At the tip of a lifting linkage, this part holds a replaceable test filament upright. It bolts to the side of a 2 mm thick carrier by an M2 screw, whose axis at the carrier's face is the datum. The carrier's flat top edge lies 2.5 mm above it, and a 2 mm dowel stands 4 mm out of the face, 6.5 mm back and 2.5 mm down. The filament's steel ferrule has a shank 2 mm across and 4.5 mm long under a 5 mm collar. The collar must sit 4 mm up, 3 mm back and 3 mm off the face, and a magnet 2 mm across and 2 mm long belongs 0.1 mm below the shank. The filament pushes down with 0.1 N. There is 9 mm of room off the face. Ten a year.

With only 0.1 N to carry, and its place at the tip of a lifting linkage, the holder should be light. It is milled from red ABS, 7.8 mm thick over its lip. Off the carrier's face it measures 6 mm, which centres the ferrule 3 mm off the carrier.

A blind bore of 2.05 mm, reamed 6.6 mm deep, takes magnet, gap and shank in line. The magnet is glued to the bore's floor, or it would rise to the shank and come out with it. The collar rests on the top face and sets the filament's height. A 3 mm countersink guides the shank in when the filament is changed.

One screw alone would let the holder turn. A lip 1.8 mm deep therefore lies on the carrier's top edge and keeps the filament square. The dowel enters a blind 2.2 mm hole, 4.5 mm deep, so the holder goes on one way only.

The top narrows to a flat about 5 mm wide, as wide as the collar. The wall between the bore and the screw's hole is only 0.9 mm, so the screw is tightened lightly.

The part in FreeCAD (millimetres):

```python
"""Holder, drawn on its side: x points back, y up and z off the carrier's face."""

import math
import FreeCAD as App
import Part
from FreeCAD import Vector

CLEAR = {2: 2.2, 2.5: 2.9, 3: 3.4, 4: 4.5}  # ISO 273 clearance holes
DRILL_POINT = 118
DOWEL_D = 2
ARM = 44
CARRIER_HEAD = (-3, 5, 2.5)  # from x, to x, half its height
HOLDER_T, HOLDER_TOP, HOLDER_LOW, HOLDER_R = 6, 4, -5, 1
HOLDER_SIDES, HOLDER_SHOULDERS, HOLDER_NECK = (-3.5, 9), (0, -2), 6
HOLDER_LIP, HOLDER_KEY, HOLDER_KEY_L = 1.8, (6.5, -2.5), 4.5  # a dowel in the carrier lets it on one way only
FILAMENT_X = 3
FERRULE_L = 4.5
FERRULE_BORE = 2.05
FERRULE_MOUTH = 3
MAGNET_L, MAGNET_GAP = 2, 0.1
BORE_DEPTH = FERRULE_L + MAGNET_GAP + MAGNET_L
TO_Y = App.Rotation(Vector(1, 0, 0), -90)
DOWN = App.Rotation(Vector(1, 0, 0), 180)


def drilled(d, depth):
    """What a twist drill takes out below z = 0, with its point."""
    point = d / 2 / math.tan(math.radians(DRILL_POINT / 2))
    hole = Part.makeCylinder(d / 2, depth, Vector(0, 0, -depth))
    return hole.fuse(Part.makeCone(0, d / 2, point, Vector(0, 0, -depth - point)))


def reamed_blind(d, depth):
    """A reamed hole below z = 0; the drill goes 0.5 deeper."""
    hole = drilled(round(d - 0.2, 1), depth + 0.5)
    return hole.fuse(Part.makeCylinder(d / 2, depth, Vector(0, 0, -depth))).removeSplitter()


top = HOLDER_TOP

(left, right), (high, low) = HOLDER_SIDES, HOLDER_SHOULDERS
points = [
    (left, HOLDER_LOW),
    (right, HOLDER_LOW),
    (right, low),
    (FILAMENT_X + HOLDER_NECK / 2, top),
    (FILAMENT_X - HOLDER_NECK / 2, top),
    (left, high),
]
outline = Part.makePolygon([Vector(x, y, -HOLDER_LIP) for x, y in points + points[:1]])
part = Part.Face(outline).extrude(Vector(0, 0, HOLDER_LIP + HOLDER_T))
part = part.makeFillet(HOLDER_R, [e for e in part.Edges if e.BoundBox.ZLength > HOLDER_T])

part = part.cut(Part.makeBox(ARM, ARM, HOLDER_LIP, Vector(-ARM / 2, CARRIER_HEAD[2] - ARM, -HOLDER_LIP)))
part = part.cut(Part.makeCylinder(CLEAR[2] / 2, HOLDER_LIP + HOLDER_T, Vector(0, 0, -HOLDER_LIP)))

key = drilled(CLEAR[DOWEL_D], HOLDER_KEY_L)
part = part.cut(key.transformed(App.Placement(Vector(*HOLDER_KEY, 0), DOWN).toMatrix()))

ferrule = App.Placement(Vector(FILAMENT_X, top, HOLDER_T / 2), TO_Y).toMatrix()
part = part.cut(reamed_blind(FERRULE_BORE, BORE_DEPTH).transformed(ferrule))
# 90 degree countersink, as deep as its radius
mouth = Part.makeCone(0, FERRULE_MOUTH / 2, FERRULE_MOUTH / 2, Vector(0, 0, -FERRULE_MOUTH / 2))
part = part.cut(mouth.transformed(ferrule))

result = part.removeSplitter()
Part.show(result)
```
